A round indoor robot needs a white cover for the lower half of its door side, 1,500 a year, which takes knocks from luggage and shows no screws. Heights are from the floor, radii from the robot's axis. The cover's outside must meet a light ring of radius 241 at 243 mm and the upper covers, radius 210.6, at a seam 626 mm high; between them it is flared up to 520 mm. It meets the front cover on the middle plane. It must frame and overlap a black panel of radius 199.5 whose edge runs, as distance from the middle and height, through (0, 392), (88, 442), (124, 515) and (151, 624.5). Steel rails stand at both sides, 4.8 mm under the outer skin, with fixing points at 498 and 577 mm, 11 mm from the middle plane. A 40 mm wide cover strip, centred on that plane from 432 mm up, hides them and clings to the rail by magnets 5 mm across at 535 mm, also 11 mm from the plane.

The flare, the framed opening and the inner seats call for one injection moulding, in ABS because it is tough and takes paint. The tool opens toward the door side. A 3.7 mm wall resists knocks, and three shallow ribs stiffen the broad foot below the opening.

The edge round the black panel slopes inward to a bore of 200 mm radius, 0.5 mm clear of the panel, and hides more than 10 mm of its rim. It ends in a 0.8 mm land, since a feather edge would fill badly and chip.

At each side the inside has a flat that lies on the rail, and the outside a groove 2.6 mm deep for the strip. About 2.2 mm stays between them for the screws to clamp. The 4.5 mm screw holes and 9 mm magnet holes lie across the pull, so they are drilled afterwards. Along the seam a tongue, 4 mm high and 1.8 mm thick, lines up the covers above.

The model, in build123d:

```python
"""Door shell."""

import functools
import math
from build123d import *

SKIRT_TOP = 150
RING_TOP = 243
RING_TOP_R = 241
WAIST_R, WAIST_Z, TAPER = 211.7, 520, 0.01  # the flare ends at the waist; above it the body is a slim cone
SEAM_Z, SEAM_GAP = 626, 0.6
BEVEL = [(-232, 335), (-213, 374), (-200.5, 407), (-186.5, 447), (-166.5, 517), (-154.5, 571), (-143.5, 632)]  # (y, z) round the U
LIP_R = 200
LIP_LAND = 0.8  # the bevel ends in a land, not in a feather edge
STRIP_W = 40
STRIP_Z0 = 432
STRIP_Z1 = 775
WALL = 3
SHELL_WALL = 3.7
THICK_COVE_R = 2
CLEAR = {3: 3.4, 4: 4.5, 5: 5.5, 6: 6.6}  # ISO 273 medium
DRAFT = math.tan(math.radians(0.6))
PARTING = SEAM_GAP / 2
SHELL_FOOT = RING_TOP + SEAM_GAP


def cone_r(z):
    """Radius of the upper body."""
    return WAIST_R - TAPER * (z - WAIST_Z)


LAP = 4
RECESS = 2.6
RAIL_INSET = 4.8
RAIL_W = 38
RECESS_KNEE_Z = 485
SHELL_SCREW_Y = 11
DOOR_SHELL_SCREWS = (498, 577)
MAGNET_HOLE_D = 9
MAGNET_ZS = (535, 705)
TONGUE_Y = -100
STANDING = (Align.CENTER, Align.CENTER, Align.MIN)


def rail_face(z, y=0, depth=0):
    """A place on the seat of the right side rail, or so deep behind it, with its z pointing outward."""
    return Pos(cone_r(z) - RAIL_INSET, y, z) * Rot(0, 90 - math.degrees(math.atan(TAPER)), 0) * Pos(0, 0, -depth)


def drill(d, points, depth=None):
    with Locations(*points):
        Hole(d / 2, depth)


def slab(x0, x1, y0, y1, z0, z1):
    return Solid.make_box(x1 - x0, y1 - y0, z1 - z0, Plane((x0, y0, z0)))


@functools.cache
def skin(inset=0):
    """The flared body, or the room so far inside it."""
    with BuildPart() as body:
        with BuildSketch(Plane.XZ):
            with BuildLine():
                cone = Line((cone_r(1000) - inset, 1000), (WAIST_R - inset, WAIST_Z))
                flare = TangentArc(cone @ 1, (RING_TOP_R - inset, RING_TOP), tangent=cone % 1)
                Polyline(flare @ 1, (RING_TOP_R - inset, SKIRT_TOP), (0, SKIRT_TOP), (0, 1000), cone @ 0)
            make_face()
        revolve()
    return body.part


def side_view(curve, *rest):
    """All that lies inside an outline in (y, z)."""
    with BuildPart() as prism:
        with BuildSketch(Plane.YZ):
            with BuildLine():
                Spline(*curve)
                Polyline(curve[-1], *rest, curve[0])
            make_face()
        extrude(amount=300, both=True)
    return prism.part


@functools.cache
def strip_floor():
    """All that lies outside the floor of the right side's groove."""
    foot = cone_r(STRIP_Z0) + 2
    floor = [(cone_r(z) - RECESS - DRAFT * SHELL_SCREW_Y, z) for z in (STRIP_Z1 + 80, RECESS_KNEE_Z)] + [(foot, STRIP_Z0 - 10), (foot, STRIP_Z0 - 80)]
    with BuildPart() as outside:
        with BuildSketch(Plane.XZ):
            Polygon(*floor, (330, floor[-1][1]), (330, floor[0][1]), align=None)
        extrude(amount=80, dir=(DRAFT, 1, 0))
        mirror(about=Plane.XZ)
    return outside.part


@functools.cache
def strip_bed(grow=0):
    """The groove on the right side that takes the shell screws and their cover strip."""
    with BuildPart() as bed:
        with BuildSketch(Plane.YZ.offset(190)):
            with Locations((0, (STRIP_Z0 + STRIP_Z1) / 2)):
                SlotOverall(STRIP_Z1 - STRIP_Z0 + 2 * grow, STRIP_W + 2 * grow, rotation=90)
        extrude(amount=130)
        add(strip_floor(), mode=Mode.INTERSECT)
    return bed.part


@functools.cache
def rail_seat():
    """The flat inside the right side of the shells, which lies on the rail."""
    with BuildPart() as seat:
        with BuildSketch(Plane.XZ):
            inset, foot = RAIL_INSET - DRAFT * (RAIL_W / 2 - 3), STRIP_Z0 - 10
            Polygon((cone_r(RECESS_KNEE_Z) - inset, RECESS_KNEE_Z), (cone_r(STRIP_Z0) - 0.2, foot), (230, foot), (230, STRIP_Z1 + 12), (cone_r(STRIP_Z1) - 3, STRIP_Z1 + 12),
                    (cone_r(STRIP_Z1) - inset, STRIP_Z1), align=None)
        extrude(amount=45, dir=(-DRAFT, 1, 0))
        mirror(about=Plane.XZ)
        add(skin(2), mode=Mode.INTERSECT)
    return seat.part


def both_sides(shape):
    return [shape, shape.rotate(Axis.Z, 180)]


def shell_screw_places(heights, y, depth=0):
    return [turn * rail_face(z, side * y, depth) for z in heights for turn, side in ((Rot(0, 0, 0), 1), (Rot(0, 0, 180), -1))]


def shell_ribs(xs, z0, z1, way):
    """Upright ribs, 5 deep, inside a half shell that faces +y or -y."""
    with BuildPart() as ribs:
        for x in xs:
            root = math.sqrt(WAIST_R**2 - x**2)
            with BuildSketch(Plane.XY.offset(z0)):
                Polygon(*[(x + side * (0.9 + DRAFT * dy), way * (root + dy)) for side, dy in ((-1, -20), (1, -20), (1, 45), (-1, 45))][::way], align=None)
            extrude(amount=z1 - z0)
        add(skin(2), mode=Mode.INTERSECT)
        add(skin(SHELL_WALL + 5), mode=Mode.SUBTRACT)
    return ribs.part


@functools.cache
def door_shell_room():
    with BuildPart() as room:
        add(skin(SHELL_WALL))
        add(side_view([(y + 3.4, z - 1.2) for y, z in BEVEL], (BEVEL[-1][0] + 3.4, 700), (100, 700), (100, 100), (-260, 100), (-260, BEVEL[0][1] - 1.2)), mode=Mode.INTERSECT)
        fillet(room.edges(Select.NEW).filter_by(lambda e: e.center().Z < 690), THICK_COVE_R)
        with Locations((0, 0, SKIRT_TOP + 10)):
            Cylinder(LIP_R, 530, align=STANDING)
    return room.part


def u_opening():
    """All inside the edge of the U, where the bevel has come down to its land."""
    with BuildPart() as plug:
        with Locations((0, -LIP_LAND, SHELL_FOOT)):
            Cylinder(LIP_R, SEAM_Z - SHELL_FOOT, align=STANDING)
        add(side_view(BEVEL, (-260, BEVEL[-1][1]), (-260, BEVEL[0][1])), mode=Mode.INTERSECT)
    with BuildPart() as opening:
        extrude(plug.faces().filter_by(GeomType.EXTRUSION)[0].moved(Pos(0, -WALL, 0)), amount=2 * WALL, dir=(0, 1, 0))
    return opening.part


@functools.cache
def door_shell_moulding():
    top = SEAM_Z - SEAM_GAP / 2
    with BuildPart() as shell:
        add(skin())
        add(side_view(BEVEL, (-PARTING, BEVEL[-1][1]), (-PARTING, SHELL_FOOT), (-260, SHELL_FOOT), (-260, BEVEL[0][1])), mode=Mode.INTERSECT)
        split(bisect_by=Plane.XY.offset(top), keep=Keep.BOTTOM)
        add(skin(1.9) & slab(-260, 260, TONGUE_Y, -PARTING, top, top + LAP))  # tongue for the covers above
        add(door_shell_room(), mode=Mode.SUBTRACT)
        add(u_opening(), mode=Mode.SUBTRACT)
        add(both_sides(rail_seat())[0] & slab(0, 260, -60, -PARTING, 0, top))
        add(both_sides(rail_seat())[1] & slab(-260, 0, -60, -PARTING, 0, top))
        add(shell_ribs((-60, 0, 60), 262, 335, -1))
        add(both_sides(strip_bed(0.4)), mode=Mode.SUBTRACT)
    return shell.part


with BuildPart() as shell:
    add(door_shell_moulding())
    drill(CLEAR[4], shell_screw_places(DOOR_SHELL_SCREWS, -SHELL_SCREW_Y), 8)
    drill(MAGNET_HOLE_D, shell_screw_places(MAGNET_ZS[:1], -SHELL_SCREW_Y), 8)

result = shell.part
```
